On a small tracked vehicle, each of eight wheel arms pushes up on a coil spring (63 mm outside, 41 mm inside). This part holds the spring's upper end under an 8 mm steel shelf that has a 24.5 mm hole on the spring's axis. It also carries the rubber bump stop inside the spring. The stop is 32 mm in diameter and 32 mm long, bonded to the 4 mm collar of a screwed-in body with an M24 × 1.5 thread. On four arms that body is a short plug; on the other four it is a damper, 22 mm in diameter, reaching 80 mm up from its collar. The stop's lower end must hang 116 mm below the spring's upper end. At full bump the spring pushes with 5.0 kN. It is 140 mm long with the arm level; at full bump its lower end has risen 23 mm, shifted 2.8 mm sideways and leans 14° with the arm. Mud and water reach everything; 160 are needed a year.

One shape can serve both kinds of arm if its bore takes the longer insert. The stop and its collar use 36 of the 116 mm, so a spigot 80 mm long reaches down inside the spring. Its first 8 mm are 40 mm in diameter and centre the spring's end coil within 0.5 mm. The rest is 30 mm in diameter and leaves 5.5 mm all round to the coils. A plain 36 mm spigot would leave 2.5 mm, which is enough only while the arm is level: at full bump the leaning lower end bows the spring about 6 mm sideways at the spigot's tip, and the coils would press and rub on it.

Against 6 mm, 5.5 mm are still too few, so this part needs help from its neighbours. The designer of the spring's lower seat is asked to set it 7° out of square on the arm, so that it leans 7° one way with the arm level and 7° the other way at full bump, and to give it a 40 mm spigot as well. The spring then bows about 4 mm, and with 0.5 mm of play it takes 4.5 of the 5.5 mm. The damper's collar is asked to come down to 30 mm, and the stop to 27 mm: at full bump it is squeezed by 7 of its 32 mm and swells to about 31 mm, which leaves 5 mm. With its 17 mm bore the stop keeps only 60% of its section, so it needs a harder grade to push as hard.

The bore is 82 mm deep, 2 mm more than the damper needs. Its first 25 mm are threaded M24 × 1.5, which leaves a 3 mm wall. Even if the whole 5.0 kN went through that wall, it would see only 20 MPa.

A 63 × 5 mm flange backs the full width of the spring. Above it a 24 mm pin, 8 mm long, fits into the shelf's hole and centres the part while it is welded. All of this is round about one axis, so it is turned from S355 bar, which welds readily, and tapped.

CAD program (CadQuery, mm):

```python
"""Spring guide, drawn upside down: Z points down on the vehicle. z = 0 is the shelf's underside, and the spring's upper end bears at z = 5."""

import cadquery as cq

FINE = 1.5  # pitch of the M24 thread
PLUG = (24, 14, 29, 4)
SEAT_D = 63
SEAT_T = 5
SEAT_SPIGOT = 40  # centres the spring's end coil
SEAT_RISE = 8
GUIDE_D = 30  # clears the coils, which bow sideways at full bump
GUIDE_L = 80
GUIDE_PIN = 24
RAIL_T = 8
DAMPER_THREAD = (PLUG[0], 25)
DAMPER_L = 80
edge = 0.5

pin = cq.Workplane("XY").circle(GUIDE_PIN / 2).extrude(-RAIL_T).faces("<Z").edges().chamfer(edge)
seat = cq.Workplane("XY").circle(SEAT_D / 2).extrude(SEAT_T).edges("%CIRCLE").chamfer(edge)
spigot = (
    cq.Workplane("XY", origin=(0, 0, SEAT_T))
    .circle(SEAT_SPIGOT / 2)
    .extrude(SEAT_RISE)
    .faces(">Z")
    .edges()
    .chamfer(edge)
)
guide = (
    cq.Workplane("XY", origin=(0, 0, SEAT_T))
    .circle(GUIDE_D / 2)
    .extrude(GUIDE_L)
    .faces(">Z")
    .edges()
    .chamfer(edge)
)
piece = seat.union(pin).union(spigot).union(guide)

# threads stand at their major diameter
result = (
    piece.faces(">Z")
    .workplane(origin=(0, 0, 0))
    .hole(DAMPER_THREAD[0] - FINE, DAMPER_L + 2)
    .faces(">Z")
    .workplane(origin=(0, 0, 0))
    .hole(*DAMPER_THREAD)
)
```
